Compound gear, last before the axle in a toy robot's foot.

- Datum: its axis, a fixed 2 mm steel pin; z = 0 at the case's middle. Thrust face of the case at z = -6.3. Another gear runs on the same pin from z = 0.6 up.
- Driver: pinion of 10 teeth, shift +0.4, 10.05 mm away, reaching from z = -6.2 to 1.3. Reduce 3:1.
- Driven: axle gear of 30 teeth, shift -0.2, 9.855 mm away, z = -3.7 to -0.1. Reduce 10:3. Its axle is 2.5 mm thick and runs the case's full width.
- The motor's shaft points at this axis at z = 0 and ends 3.7 mm from it.
- All teeth: module 0.5, 20 degrees.
- Load: the axle's clutch slips at 70 mN·m. Speed about 300 rpm.
- Volume: 200,000 a year.

The ratios fix the counts: 30 teeth in, 9 teeth out.

The small end is the critical one. At clutch slip it pushes the axle gear with 70 mN·m / 7.5 mm = 9.3 N, the highest tooth load so far in the train. Nine teeth would be badly undercut, so I shift them by +0.45, which thickens their roots. They run from z = -4.2 to 0.5 and cover the axle gear's full 3.6 mm face with about 0.5 mm over at each end. Their tip radius of 2.9 mm leaves 0.8 mm to the end of the motor's shaft.

The 30-tooth wheel lies against the case, from z = -6.2 to -4.2. Its shift of -0.4 suits the driver's +0.4. At 7.8 mm radius it passes the axle with 0.8 mm to spare.

Acetal, moulded in one piece, runs on steel with little grease. The 2.1 mm bore is only 6.7 mm long and has a lead-in at the wheel's end, which goes onto the pin first.

The part in CadQuery (millimetres):

```python
"""Third gear."""

import math
import cadquery as cq

LEAD_IN = 0.25
MODULE = 0.5
RUNNING = 2.1
LAST_TEETH = 9
GEAR_TEETH = 30
SHIFT = 0.4
LAST_SHIFT = 0.45
TOOTH_ROOT = 0.15
GEAR_END = 6.2
GEAR_WIDE = 2
THIRD_END = 0.5


def teeth(count, shift, z0, z1):
    """Involute teeth of 20 degrees, with backlash and rounded roots; one points along X."""
    pressure, pitch = math.radians(20), MODULE * count / 2
    base = pitch * math.cos(pressure)
    root = pitch + MODULE * (shift - 1.25)
    tip = pitch + MODULE * (shift + (1 if count > 12 else 0.85))
    half = (MODULE * (math.pi / 2 + 2 * shift * math.tan(pressure)) - 0.04) / (2 * pitch)

    def involute(r):
        angle = math.acos(min(base / r, 1))
        return math.tan(angle) - angle

    def spot(r, k, way, extra=0):
        angle = 2 * math.pi * k / count + way * (half + involute(pitch) - involute(r) + extra)
        return cq.Vector(r * math.cos(angle), r * math.sin(angle), z0)

    def heel(k, way):
        return spot(root, k, way, TOOTH_ROOT / root)

    foot, edges = base - 0.1, []
    for k in range(count):
        for way in (-1, 1):
            start = spot(foot, k, way)
            edges.append(cq.Edge.makeThreePointArc(start, spot((foot + tip) / 2, k, way), spot(tip, k, way)))
            edges.append(cq.Edge.makeTangentArc(start, spot(root, k, way) - start, heel(k, way)))
        edges.append(cq.Edge.makeLine(spot(tip, k, -1), spot(tip, k, 1)))
        edges.append(cq.Edge.makeLine(heel(k, 1), heel(k + 1, -1)))
    return cq.Workplane(obj=cq.Wire.assembleEdges(edges)).toPending().extrude(z1 - z0)


gear = (
    teeth(GEAR_TEETH, -SHIFT, -GEAR_END, GEAR_WIDE - GEAR_END)
    .union(teeth(LAST_TEETH, LAST_SHIFT, GEAR_WIDE - GEAR_END, THIRD_END))
    .faces("<Z")
    .workplane(origin=(0, 0, -GEAR_END))
    .cskHole(RUNNING, RUNNING + 2 * LEAD_IN, 90)
)

result = gear
```
